Seals a cast electronics box against its flat back plate, outdoors on a water cannon.

- Box rim: 130 × 166 mm outside, walls 4.5 mm thick, 8 mm outer corner radii, with a pillar in each corner.
- Four M4 screws on a 114 × 150 mm rectangle, centred on the box. Round each lies a steel spacer, 8 mm outside and 2 mm thick, that sets the gap between rim and plate.
- Must keep out hose spray (IP65), also along the screws, which enter from outside.
- The rim is machined, the plate is painted sheet; neither is perfectly flat.
- The box is opened for service, and the seal should survive that.
- 100 a year.

The spacers fix the gap at 2 mm, so the seal's thickness sets its squeeze. I take 3 mm closed-cell EPDM foam, which is pressed by a third. It follows an uneven plate with little force, soaks up no water and springs back when the box is opened. An O-ring would need a groove in the casting.

The ring is laser-cut, which needs no tool for 100 a year. It is 6 mm wide, 132 × 168 mm outside, and so overlaps the 4.5 mm wall by 1 mm outwards and 0.5 mm inwards. A slightly shifted ring still covers the rim.

At each screw the ring grows into an eye of 16 mm diameter with an 8.2 mm hole for the spacer. The eye lies on the corner pillar and seals right round the screw, so water that creeps along the thread stays out of the box. The spacers also hold the ring in place during assembly.

The part in CadQuery (millimetres):

```python
"""Box gasket."""

import cadquery as cq


def corners_of(length, width, about=(0, 0)):
    return [(about[0] + i * length / 2, about[1] + j * width / 2) for i, j in ((-1, -1), (1, -1), (1, 1), (-1, 1))]


BOX_SIZE = (130, 166, 66)
BOX_FOAM = 3
BOX_COLLAR = 8
BOX_SCREWS = corners_of(114, 150)


def make_box_gasket():
    width, height, _ = BOX_SIZE
    gasket = cq.Workplane("XY").rect(width + 2, height + 2).extrude(BOX_FOAM).edges("|Z").fillet(9)
    opening = cq.Workplane("XY").rect(width - 10, height - 10).extrude(BOX_FOAM).edges("|Z").fillet(5)
    collars = cq.Workplane("XY").pushPoints(BOX_SCREWS).circle(BOX_COLLAR).extrude(BOX_FOAM)
    holes = cq.Workplane("XY").pushPoints(BOX_SCREWS).circle(BOX_COLLAR / 2 + 0.1).extrude(BOX_FOAM)
    return gasket.cut(opening).union(collars).cut(holes)


result = make_box_gasket()
```
